Design the corner of a mirror frame where two legs attach; three a year.

Datum: middle of the outer face, at the tubes' underside; y runs inward. Two 6061 tubes, 101.6 wide, 76.2 high, 9.525 wall, end at x ±108.7, y 63.7 on their centrelines, which turn 30° inward. A steel leg block bears from below, its top 3 mm under the datum. It has M16 threads at (±22, 78) and (±68, 26), and 12 mm dowels at (±52, 80).

The block's M10 leg screws lie on 76 mm circles about (±68, 26), the first 5.5° inward from x, mirrored. They must come out upward with the frame in place. All screws are driven from above or from the outer face; those at (±68, 26) need 50 mm of clamped length.

Add an 8 mm survey hole on top at (0, 26). Each leg pushes or pulls 27 kN, outdoors.

The corner must weld to 6061 tube and still give the legs an accurate seat. It is milled from 6061 block, half from each side, and its seat is faced and its dowel holes reamed after the frame is welded.

A 15 mm tenon at each end enters the tube with 0.25 mm a side. It locates the tube and backs the weld.

The seat stands 3 mm proud, so facing it does not touch the tubes. The inner M16 pair sits in 32 mm counterbores, 38 mm deep. The outer pair falls in two hatches, 86 × 56 mm and 46 mm deep, cut from the outer face. The sill under them is 13 mm with the seat, and a 37 mm sleeve on it makes up the 50 mm. Sleeve and screw drop in through 32 mm openings above.

Wells of 17 mm let the M10 heads out. Four M16 at 60 kN hold 240 kN against 54 kN.

The part in CadQuery (millimetres):

```python
"""Node corner."""

import math
import cadquery as cq

CLEAR = {3: 3.4, 4: 4.5, 5: 5.5, 6: 6.6, 8: 9, 10: 11, 16: 17.5}  # ISO 273 medium
PRESS = 0.03  # added to a dowel's diameter, so that its hole slips over it
DRILL_POINT = 118


def top(z):
    return cq.Workplane(cq.Plane((0, 0, z), (1, 0, 0), (0, 0, 1)))


def bottom(z):
    return cq.Workplane(cq.Plane((0, 0, z), (1, 0, 0), (0, 0, -1)))


def polar(r, angle):
    return r * math.cos(math.radians(angle)), r * math.sin(math.radians(angle))


def circle_of(count, d, start=0):
    return [polar(d / 2, start + 360 * k / count) for k in range(count)]


def both_sides(*spots):
    return [(side * x, y) for x, y in spots for side in (-1, 1)]


def from_below(spots):
    return [(x, -y) for x, y in spots]


def turned(x, y, angle):
    c, s = polar(1, angle)
    return x * c - y * s, x * s + y * c


UPPER_NODES = (60, 180, 300)
FOOT_SPREAD = 61
FOOT_RADIUS = 495
HEAD_SPREAD, HEAD_RADIUS = 68, 536
LEG_RUN = cq.Vector(*turned(-HEAD_SPREAD, -HEAD_RADIUS, UPPER_NODES[0])) - cq.Vector(FOOT_SPREAD, -FOOT_RADIUS)
FOOT_TURN = math.degrees(math.atan2(LEG_RUN.y, LEG_RUN.x))  # a leg's direction in plan, to which the circle of its M10 screws is turned
HEAD_TURN = UPPER_NODES[0] - FOOT_TURN
NEST_D = 8
YOKE_ACCESS_D = 17
DOWEL_D = 12
DOWEL_DEPTH = 17
DOWEL_SLIP_D = DOWEL_D + PRESS
HEAD_SEATS = both_sides((HEAD_SPREAD, 0))
UPPER_BLOCK_BACK = 70
UPPER_BLOCK_BACK_W = 126
UPPER_BLOCK_BOLTS, UPPER_BLOCK_DOWELS = both_sides((22, 52)), both_sides((52, 54))


def yoke_screws(seats, turn):
    return [(x + u, y + v) for x, y in seats for u, v in circle_of(6, 76, 90 + math.copysign(turn, x))]


HEAD_SCREWS = yoke_screws(HEAD_SEATS, HEAD_TURN)
CORNER_RADIUS = 562
CORNER_W = 200
SEAT_H = 3
BEAM_W, BEAM_H, BEAM_L = 101.6, 76.2, 310
BEAM_WALL = 9.525
TENON_L = 15
TENON_PLAY = 0.5
TENON_R = 3
COS30, SIN30 = polar(1, 30)
CORNER_STUB = CORNER_RADIUS * SIN30 - CORNER_W / 2 * COS30 - BEAM_L / 2
CORNER_DEPTH = CORNER_STUB * SIN30 + BEAM_W * COS30
CORNER_ENDS = [
    cq.Plane(
        origin=(
            side * (CORNER_W / 2 + CORNER_STUB * COS30 - BEAM_W / 2 * SIN30),
            CORNER_DEPTH - BEAM_W / 2 * COS30,
            BEAM_H / 2,
        ),
        xDir=(-side * SIN30, COS30, 0),
        normal=(side * COS30, SIN30, 0),
    )
    for side in (1, -1)
]
HATCH_W, HATCH_H, HATCH_R, HATCH_X, HATCH_DEPTH = 86, 56, 8.5, 49, 46
HATCH_SILL, NODE_Y, CORNER_BOLT_SINK, WASHER_ROOM_D = (BEAM_H - HATCH_H) / 2, CORNER_RADIUS - HEAD_RADIUS, 38, 32
CORNER_WELLS = [(x, y + NODE_Y) for x, y in HEAD_SCREWS if y + NODE_Y > -YOKE_ACCESS_D / 2]


def reamed(d, depth):
    """A blind reamed hole, down from the origin, with its core drilled deeper."""
    r, core = d / 2, round(d - 0.2 + 0.03, 1) / 2
    point = core / math.tan(math.radians(DRILL_POINT / 2))
    return (
        cq.Workplane("XZ")
        .polyline([(0, 0), (r, 0), (r, -depth), (core, -depth), (core, -depth - 1), (0, -depth - 1 - point)])
        .close()
        .revolve(360, (0, 0, 0), (0, 1, 0))
        .val()
    )


def symmetric_plate(half, height):
    outline = half + [(-x, y) for x, y in half[::-1]]
    return cq.Workplane("XY").polyline(outline).close().extrude(height)


def corner_body():
    x, y = CORNER_W / 2 + CORNER_STUB * COS30, CORNER_STUB * SIN30
    half = [(CORNER_W / 2, 0), (x, y), (x - (CORNER_DEPTH - y) * SIN30 / COS30, CORNER_DEPTH)]
    return symmetric_plate(half, BEAM_H)


def seat():
    """The face of a node corner that its block bears on."""
    x, back, y = CORNER_W / 2, UPPER_BLOCK_BACK_W / 2, NODE_Y + UPPER_BLOCK_BACK
    half = [(x, 0), (x, y - (x - back) * SIN30 / COS30), (back, y)]
    return symmetric_plate(half, -SEAT_H)


def tenon(end):
    outline = (
        cq.Sketch()
        .rect(BEAM_W - 2 * BEAM_WALL - TENON_PLAY, BEAM_H - 2 * BEAM_WALL - TENON_PLAY)
        .vertices()
        .fillet(TENON_R)
    )
    return cq.Workplane(end).placeSketch(outline).extrude(TENON_L)


def hatches():
    return (
        cq.Workplane("XZ")
        .pushPoints(both_sides((HATCH_X, BEAM_H / 2)))
        .rect(HATCH_W, HATCH_H)
        .extrude(-HATCH_DEPTH)
        .edges("|Y")
        .fillet(HATCH_R)
    )


def make_node_corner():
    corner = corner_body().union(seat())
    for end in CORNER_ENDS:
        corner = corner.union(tenon(end))
    corner = corner.cut(hatches())

    nest = reamed(NEST_D, 12)
    dowel = reamed(DOWEL_SLIP_D, DOWEL_DEPTH)
    return (
        corner.copyWorkplane(top(BEAM_H))
        .pushPoints([(x, y + NODE_Y) for x, y in UPPER_BLOCK_BOLTS])
        .cboreHole(CLEAR[16], WASHER_ROOM_D, CORNER_BOLT_SINK)
        .copyWorkplane(top(BEAM_H))
        .pushPoints([(x, y + NODE_Y) for x, y in HEAD_SEATS])
        .cboreHole(CLEAR[16], WASHER_ROOM_D, HATCH_SILL + 2)
        .copyWorkplane(top(BEAM_H))
        .pushPoints([(0, NODE_Y)])
        .cutEach(lambda loc: nest.moved(loc), True)
        .copyWorkplane(bottom(-SEAT_H))
        .pushPoints(from_below(CORNER_WELLS))
        .hole(YOKE_ACCESS_D)
        .copyWorkplane(bottom(-SEAT_H))
        .pushPoints(from_below([(x, y + NODE_Y) for x, y in UPPER_BLOCK_DOWELS]))
        .cutEach(lambda loc: dowel.moved(loc), True)
    )


result = make_node_corner()
```
